Live rounds pass through this middle panel of a mock tank's bow, and range staff replace it with hand tools. Positions are from the hull's centreline and the ground.

- It lies flat on an aluminium frame with pilot holes for 4.8 mm tapping screws:
  - sill, 616 to 676 mm high: holes every 88 mm from the centreline, none on it, at 632 mm;
  - uprights, 60 mm wide, at ±510 mm: holes at ±492.5 mm, six from 828 to 1,288 mm;
  - rail, 1,318 to 1,348 mm high: holes at ±210 mm, 1,333 mm.
- Neighbouring panels, in the same plane, start at ±511 mm.
- The panel above folds at 1,348 mm and laps down over this one.
- Skin may not hang below 615 mm.
- Wind: 140 Pa. Rain and sun.
- 30 a year, besides spares; it must be cheap and light.

What gets shot should cost little, so this is a flat sheet of 2 mm polypropylene, laser cut with all its holes. It needs no tool and no folding, and spares stack flat. The sheet must be a UV-stabilised grade, as plain polypropylene turns brittle in the sun. At 1,016 x 726 mm it weighs about 1.3 kg.

Its sides end at ±508 mm, which leaves a 3 mm joint over the middle of each upright. The lower edge is at 618 mm. The upper one stops at 1,344 mm, 4 mm short of the fold in the panel that laps over it.

There are 24 holes: ten along the sill, six up each side and two at the top, where the lapping panel also holds the edge. Wind brings only 140 × 0.74 = 104 N, some 4 N a screw. The close pitch is for the thin edges, which would otherwise lift and flap between screws. Holes of 5.5 mm would give the 4.8 mm screws only 0.35 mm of play each way, and that is too little. Polypropylene shrinks and grows about 0.13 mm per metre and kelvin more than the aluminium frame, so 20 K of cold pulls the side holes 1.3 mm inward from their pilot holes, and a spare couldn't be screwed on. The holes are therefore 9 mm, with 15 mm washers under the screw heads and the screws only just tight. That gives 2.1 mm each way. The farthest holes lie 0.57 m from the middle of the pattern, so this is enough for 2.1 / (0.13 × 0.57) = 28 K of cold or heat. But the sheet can then also sink 2.1 mm on its screws, which would take a lower edge at 617 mm to 614.9 mm, below the 615 mm allowed. That edge is therefore cut at 618 mm, which leaves it at 618 - 2.1 = 615.9 mm at the lowest. Sideways, an edge at 509 mm could reach 511.1 mm and butt against the neighbouring panel. At 508 mm it stays 511 - 508 - 2.1 = 0.9 mm clear.

The model, in build123d:

```python
"""Bow panel."""

import math
from build123d import *

UP = (0, 0, 1)
RIGHT = (1, 0, 0)
LEFT = (-1, 0, 0)
BACK = (0, 1, 0)
FRONT = (0, -1, 0)


def sin(degrees):
    return math.sin(math.radians(degrees))


def cos(degrees):
    return math.cos(math.radians(degrees))


def tan(degrees):
    return math.tan(math.radians(degrees))


def row(count, pitch, middle=0):
    return [middle + (k - (count - 1) / 2) * pitch for k in range(count)]


COLLAR_Z = 733
COLLAR_H = 78
NECK_LENGTH = 690
NECK_Z = COLLAR_Z + COLLAR_H / 2
DRAWBAR_DIP = 2.5
COUPLING_U = 5180
SPINE = 80
SPINE_Z = NECK_Z - (COUPLING_U - NECK_LENGTH) * tan(DRAWBAR_DIP)
AXLE = 60
AXLE_U = 8100
PANEL = 2
PANEL_R = 6
TUBE = 30
SILL_H = 60
RIB = 25
RIB_WALL = 1.5
STUB = 20
STAY_FOOT, STAY_LEAN, PLAN_BRACE_X, PLAN_BRACE_ANGLE = 85, 32, 1560, 25
SILL_Z = SPINE_Z + SPINE / 2
HULL_FRONT, HULL_BOTTOM, HULL_WAIST, HULL_TOP, HULL_HALF, SKIRT, GLACIS_TOP = 5232, 617, 1348, 2075, 1550, 15, 5870
BOWS = (5960, *[AXLE_U + (AXLE + TUBE) / 2 + 1410 * k for k in range(3)])
SPINE_END = BOWS[-1] + TUBE / 2
BOW_SEAM, SEAM_ROW, CORNER_ROW, SILL_ROW, WAIST_ROW = 510, row(6, 92, 1058), row(7, 92, 1012), row(39, 88), row(8, 420)
SKIRT_RAILS, DECK_RIBS, RAIL_ROW, GLACIS_ROW = (75, 660), (BOW_SEAM, 1310), row(16, 370, 8105), row(3, 380, 480)
CROSS_ROW = row(4, 660)
TURRET_TOP, TURRET_HALF, TURRET_FRONT = 2975, (1400, 1130), (6200, 6800)
TURRET_REAR = BOWS[2] + TUBE / 2 + PANEL
TURRET_ROW = [6510 + 425 * k for k in range(8)]
TURRET_RIB_ROW = row(3, 420, 540)
TURRET_RAIL = 470
GUN_D = 160
GUN_Z = 2540
GUN_RISE = 3
GUN_U = TURRET_FRONT[0] + (TURRET_FRONT[1] - TURRET_FRONT[0]) * (GUN_Z - HULL_TOP) / (TURRET_TOP - HULL_TOP)
YOKE_SPAN = 280
PANEL_HOLE = 9  # 2.1 mm of play round a 4.8 mm screw, for heat and cold; a 15 mm washer covers it
RIVET_HOLE = 5.2


def at(origin, z=UP, x=None):
    return Location(Plane(origin, x_dir=x or (BACK if abs(z[0]) > 0.9 else RIGHT), z_dir=z))


def on(frames, spots, z=0, flip=False):
    """Copies at spots of each frame, z above it; flipped ones look the other way."""
    return [frame * Pos(x, y, z) * Rot(0, 180 * flip, 0) for frame in frames for x, y in spots]


def outline(corners, plane=Plane.XY):
    """A face through corners (x, y) or (x, y, radius)."""
    runs, edges = [], []
    for before, corner, after in zip([corners[-1], *corners], corners, [*corners[1:], corners[0]]):
        here, radius = Vector(*corner[:2]), corner[2] if len(corner) > 2 else 0
        a, b = ((Vector(*other[:2]) - here).normalized() for other in (before, after))
        half = a.get_angle(b) / 2
        runs.append((here + a * (radius / tan(half)), here + b * (radius / tan(half))))
        if radius:
            edges.append(Edge.make_three_point_arc(runs[-1][0], here + (a + b).normalized() * (radius / sin(half) - radius), runs[-1][1]))
    edges += [Edge.make_line(a[1], b[0]) for a, b in zip(runs, runs[1:] + runs[:1]) if (a[1] - b[0]).length > 1e-6]
    return plane * Face(Wire.combine(edges)[0])


def mirrored(half):
    """The corners of an outline that is symmetric about x = 0, from its right half."""
    return half + [(-c[0], *c[1:]) for c in reversed(half) if c[0]]


def folded(path, thickness, radius, plane):
    """The section of a folded sheet: one face follows the path, and the sheet lies to its left."""
    points = [Vector(*p) for p in path]
    ways = [(b - a).normalized() for a, b in zip(points, points[1:])]
    near, far = [], []
    for point, a, b in zip(points, [ways[0], *ways], [*ways, ways[-1]]):
        shifted, turn = point + Vector(-a.Y - b.Y, a.X + b.X) * (thickness / (1 + a.dot(b))), a.cross(b).Z
        near.append((point.X, point.Y, radius + thickness * (turn > 0) if abs(turn) > 1e-9 else 0))
        far.append((shifted.X, shifted.Y, radius + thickness * (turn < 0) if abs(turn) > 1e-9 else 0))
    return outline(near + far[::-1], plane)


FRONT_FRAME = HULL_FRONT + TUBE / 2
SILL_MIDDLE = SILL_Z + SILL_H / 2
SILL_TOP = SILL_Z + SILL_H
GLACIS_FOOT = HULL_FRONT - 2 * PANEL
SIDE_JOINT = BOWS[1] - TUBE / 2 - 2
GLACIS_END = TURRET_FRONT[0] - 2
TURRET_H = TURRET_TOP - HULL_TOP
GLACIS_SLOPE = math.degrees(math.atan2(HULL_TOP - HULL_WAIST, GLACIS_TOP - GLACIS_FOOT))
TURRET_SLOPE = math.degrees(math.atan2(TURRET_H, TURRET_FRONT[1] - TURRET_FRONT[0]))
CHEEK_LEAN = math.degrees(math.atan2(TURRET_HALF[0] - TURRET_HALF[1], TURRET_H))
RIB_INSET, RIB_SEAT, BOW_INSET = PANEL + RIB / 2, PANEL + RIB - RIB_WALL, PANEL + RIB + TUBE / 2
BOW_TOP, TURRET_RIB_X, GUN_POST_X = HULL_TOP - PANEL - RIB, BOW_SEAM - RIB, (GUN_D + TUBE) / 2
SKIRT_FACE = Plane((HULL_HALF, 0, HULL_WAIST), BACK, (cos(SKIRT), 0, sin(SKIRT)))
BOW_FACE = Plane((0, HULL_FRONT - PANEL, 0), RIGHT, FRONT)
GLACIS_FACE = Plane((0, GLACIS_FOOT, HULL_WAIST), RIGHT, (0, -sin(GLACIS_SLOPE), cos(GLACIS_SLOPE)))
STERN_FACE = Plane((0, SPINE_END + PANEL, 0), LEFT, BACK)
DECK_FACE, ROOF_FACE = Plane.XY.offset(HULL_TOP), Plane.XY.offset(TURRET_TOP)
TURRET_FACE = Plane((0, TURRET_FRONT[0], HULL_TOP), RIGHT, (0, -sin(TURRET_SLOPE), cos(TURRET_SLOPE)))
CHEEK_FACE = Plane((TURRET_HALF[0], 0, HULL_TOP), BACK, (cos(CHEEK_LEAN), 0, sin(CHEEK_LEAN)))
BUSTLE_FACE = Plane((0, TURRET_REAR, HULL_TOP), LEFT, BACK)


def skirt_x(z, inset=0):
    """The half width at a height, so far in from the skirt's outside."""
    return HULL_HALF + (HULL_WAIST - z) * tan(SKIRT) - inset / cos(SKIRT)


def cheek_x(z, inset=0):
    return TURRET_HALF[0] - (z - HULL_TOP) * tan(CHEEK_LEAN) - inset / cos(CHEEK_LEAN)


def inside(face, spot, inset):
    return face.from_local_coords((*spot, -inset))


def fixings(face, xs, ys, lift=0):
    """Screws or rivets in rows and columns on a face."""
    return on([face.location], [(x, y) for x in xs for y in ys], lift)


def paired(frames):
    """Frames on the right side, then their mirror images on the left."""
    def other(vector):
        return (-vector.X, vector.Y, vector.Z)

    return frames + [at(other(frame.position), other(frame.z_axis.direction), other(frame.x_axis.direction)) for frame in frames]


def leaning(x, u, z, lean):
    """A post on the right side that leans outward, and the same turned half round on the left."""
    return [Pos(0, u, z) * Rot(0, 0, turn) * Pos(x, 0) * Rot(0, lean, 0) for turn in (0, 180)]


def brace_x(u):
    return PLAN_BRACE_X - (u - FRONT_FRAME) * tan(PLAN_BRACE_ANGLE)


GUN_RODS = [-BOW_INSET / sin(TURRET_SLOPE + GUN_RISE), (GUN_U - BOWS[1]) / cos(GUN_RISE)]  # along the barrel
GUN_AT = at((0, GUN_U, GUN_Z), (0, -cos(GUN_RISE), sin(GUN_RISE)))
GUN_PINS = [(GUN_AT * Pos(0, 0, run)).position for run in GUN_RODS]
YOKE_BARS = row(2, YOKE_SPAN, TURRET_FACE.to_local_coords(GUN_PINS[0]).Y)
SILL_ROW_Z, WAIST_ROW_Z, BEAM_Z = SILL_Z + 16, HULL_WAIST - TUBE / 2, TURRET_TOP - BOW_INSET
STAY_ROW = [(STAY_FOOT + (z - SILL_TOP) * tan(STAY_LEAN), z) for z in (1100, 1600)]
PANEL_SCREWS = {
    # these sit inside a rail or rib, on the wall that it lies on
    "rails": paired(fixings(SKIRT_FACE, (FRONT_FRAME, *BOWS), [-down for down in SKIRT_RAILS], -RIB_SEAT)),
    "ribs": paired(fixings(DECK_FACE, DECK_RIBS, BOWS, -RIB_SEAT)),
    "yoke": paired(fixings(TURRET_FACE, [TURRET_RIB_X], YOKE_BARS, -RIB_SEAT)),
    "turret ribs": paired(fixings(ROOF_FACE, [TURRET_RIB_X], BOWS[1:3], -RIB_SEAT)),
    "turret rails": paired(fixings(CHEEK_FACE, BOWS[1:3], [TURRET_RAIL], -RIB_SEAT)),
    # and these hold the panels
    "skirts": paired(fixings(SKIRT_FACE, RAIL_ROW, [-down for down in SKIRT_RAILS])),
    "shoulders": paired(fixings(DECK_FACE, DECK_RIBS[1:], [u for u in RAIL_ROW if u > GLACIS_TOP], PANEL)),
    "deck": paired(fixings(DECK_FACE, DECK_RIBS[:1], [u for u in RAIL_ROW if GLACIS_TOP < u < GLACIS_END or u > TURRET_REAR])),
    "sill": fixings(BOW_FACE, [x for x in SILL_ROW if x], [SILL_ROW_Z]),
    "seams": paired(fixings(BOW_FACE, row(2, 35, BOW_SEAM), SEAM_ROW)),
    "corners": paired(on([BOW_FACE.location], [(skirt_x(z, BOW_INSET), z) for z in CORNER_ROW])),
    "waist": fixings(BOW_FACE, WAIST_ROW, [WAIST_ROW_Z], PANEL),
    "glacis": paired(fixings(GLACIS_FACE, DECK_RIBS, GLACIS_ROW)),
    "cheeks": paired(fixings(CHEEK_FACE, TURRET_ROW[1:], [TURRET_RAIL])),
    "roof": paired(fixings(ROOF_FACE, [TURRET_RIB_X], TURRET_ROW[1:], PANEL)),
    "turret front": paired(fixings(TURRET_FACE, [TURRET_RIB_X], TURRET_RIB_ROW)),
    "turret rear": fixings(BUSTLE_FACE, CROSS_ROW, [BEAM_Z - HULL_TOP]) + paired(on([BUSTLE_FACE.location], [(-cheek_x(HULL_TOP + up, BOW_INSET), up) for up in row(2, 400, 400)])),
    "stern": fixings(STERN_FACE, CROSS_ROW, (SILL_ROW_Z, HULL_TOP - BOW_INSET)) + paired(on([STERN_FACE.location], [(-x, z) for x, z in [*STAY_ROW, (HULL_HALF - BOW_INSET, 1700), (skirt_x(1000, BOW_INSET), 1000)]])),
}


def screws(*rows):
    return [frame for name in rows for frame in PANEL_SCREWS[name]]


def pierce(place, frames, d, depth=8):
    """Holes for the fixings at the frames, in the piece that stands at the place."""
    with Locations(*[place.inverse() * frame for frame in frames]):
        Hole(d / 2, depth)


STUB_INSET = PANEL + RIB_WALL + STUB / 2
STUB_FOOT = STUB_INSET / tan(GLACIS_SLOPE)
RAIL_RUN, TURRET_RAIL_RUN = (HULL_FRONT + 2, SPINE_END - 2), (TURRET_ROW[1] - 40, TURRET_REAR - PANEL - 2)


def either(xs):
    return [side * x for side in (1, -1) for x in xs]


TARGET = {
    "Bow": [Pos(0, u, 0) for u in BOWS],
    "Sill": [at((0, u, SILL_MIDDLE), RIGHT) for u in BOWS],
    "Stay": [place for u in BOWS for place in leaning(STAY_FOOT, u, SILL_TOP, STAY_LEAN)],
    "Turret leg": [place for u in BOWS[1:3] for place in leaning(-cheek_x(BOW_TOP, BOW_INSET), u, BOW_TOP, CHEEK_LEAN)[::-1]],
    "Turret beam": [at((0, u, BEAM_Z), RIGHT) for u in BOWS[1:3]],
    "Gun post": [Pos(x, BOWS[1], BOW_TOP) for x in either([GUN_POST_X])],
    "Front sill": [at((0, FRONT_FRAME, SILL_MIDDLE), RIGHT)],
    "Front stud": [Pos(x, FRONT_FRAME, SILL_TOP) for x in either([BOW_SEAM])],
    "Corner stud": leaning(-skirt_x(SILL_TOP, BOW_INSET), FRONT_FRAME, SILL_TOP, SKIRT)[::-1],
    "Waist rail": [at((0, FRONT_FRAME, WAIST_ROW_Z), RIGHT)],
    "Rib stub": [at(inside(GLACIS_FACE, (x, STUB_FOOT), STUB_INSET), tuple(GLACIS_FACE.y_dir), tuple(-GLACIS_FACE.z_dir)) for x in either(DECK_RIBS)],
    "Plan brace": paired([at((brace_x(HULL_FRONT + 1), HULL_FRONT + 1, SILL_TOP + TUBE / 2), (-sin(PLAN_BRACE_ANGLE), cos(PLAN_BRACE_ANGLE), 0), (-cos(PLAN_BRACE_ANGLE), -sin(PLAN_BRACE_ANGLE), 0))]),
    "Skirt rail": paired([at(inside(SKIRT_FACE, (RAIL_RUN[0], -down), RIB_INSET), BACK, tuple(SKIRT_FACE.z_dir)) for down in SKIRT_RAILS]),
    "Deck rib": [Pos(x, GLACIS_TOP, HULL_TOP) for x in either(DECK_RIBS)],
    "Turret rib": [Pos(x, TURRET_FRONT[1], TURRET_TOP) for x in either([TURRET_RIB_X])],
    "Turret rail": paired([at(inside(CHEEK_FACE, (TURRET_RAIL_RUN[0], TURRET_RAIL), RIB_INSET), BACK, tuple(CHEEK_FACE.z_dir))]),
    "Yoke bar": [at(inside(TURRET_FACE, (0, up), BOW_INSET), RIGHT, tuple(TURRET_FACE.z_dir)) for up in YOKE_BARS],
    "Yoke post": [at(GUN_PINS[0] + Vector(x, 0, 0), tuple(TURRET_FACE.y_dir)) for x in either([GUN_POST_X])],
    "Bow panel": [Pos(0, HULL_FRONT, 0)],
    "Right bow wing": [Pos(0, HULL_FRONT, 0)],
    "Left bow wing": [Pos(0, HULL_FRONT, 0)],
    "Glacis panel": [Pos(0, HULL_FRONT, HULL_WAIST)],
    **{f"{side} {name} panel": [Pos(0, SIDE_JOINT, 0)] for name in ("side", "rear") for side in ("Right", "Left")},
    "Seam strap": [Pos(0, SIDE_JOINT, 0) * Rot(0, 0, turn) for turn in (0, 180)],
    "Deck strip": [Pos(x, GLACIS_END, HULL_TOP) for x in either(DECK_RIBS[1:])],
    "Rear deck panel": [Pos(0, TURRET_REAR, HULL_TOP)],
    "Stern panel": [Pos(0, SPINE_END, 0)],
    "Turret front": [Pos(0, TURRET_FRONT[0], HULL_TOP)],
    **{name: [Pos(0, TURRET_REAR, HULL_TOP)] for name in ("Turret rear", "Right turret side", "Left turret side")},
    "Turret roof": [Pos(0, TURRET_REAR, TURRET_TOP)],
}


def panel(name, face, corners, flanges, screwed=(), riveted=()):
    """A panel whose outside runs anticlockwise through corners on a face, with flanges {edge: flange} and holes for its fixings."""
    place, normal = TARGET[name][0], face.z_dir
    points = [face.from_local_coords(corner) - place.position for corner in corners]
    ways = [(b - a).normalized() for a, b in zip(points, points[1:] + points[:1])]
    tips = {k: Vector(way.dot(ways[k].cross(normal)), way.dot(normal)).normalized() * width for k, (way, width, *_) in flanges.items()}
    backs = [(PANEL_R + PANEL * (tips[k].Y < 0)) * tan(tips[k].get_angle(Vector(RIGHT)) / 2) if k in tips else 0 for k in range(len(points))]
    flat = [point + (ways[k] * backs[k - 1] - ways[k - 1] * backs[k]) / ways[k - 1].cross(ways[k]).dot(normal) for k, point in enumerate(points)]
    extrude(Face(Wire.make_polygon(flat)), PANEL, -normal)
    for k, (*_, first, last) in flanges.items():
        start, out = flat[k] + ways[k] * first, ways[k].cross(normal)
        section = folded([(tips[k].X, tips[k].Y), (0, 0), (-backs[k], 0)], PANEL, PANEL_R, Plane(start + out * backs[k], out, -ways[k]))
        extrude(section, (flat[(k + 1) % len(flat)] - start).length - last, ways[k])
    for frames, d in ((screws(*screwed), PANEL_HOLE), (riveted, RIVET_HOLE)):
        if frames:
            pierce(place, frames, d)


# the edges leave room for the sheet's play on its screws
BOW_PANEL_HALF, BOW_PANEL_BOTTOM, BOW_PANEL_TOP = BOW_SEAM - 2, HULL_BOTTOM + 1, HULL_WAIST - 4

with BuildPart() as piece:
    panel("Bow panel", BOW_FACE, mirrored([(BOW_PANEL_HALF, BOW_PANEL_BOTTOM), (BOW_PANEL_HALF, BOW_PANEL_TOP)]), {}, ("sill", "seams", "waist"))

result = piece.part
```
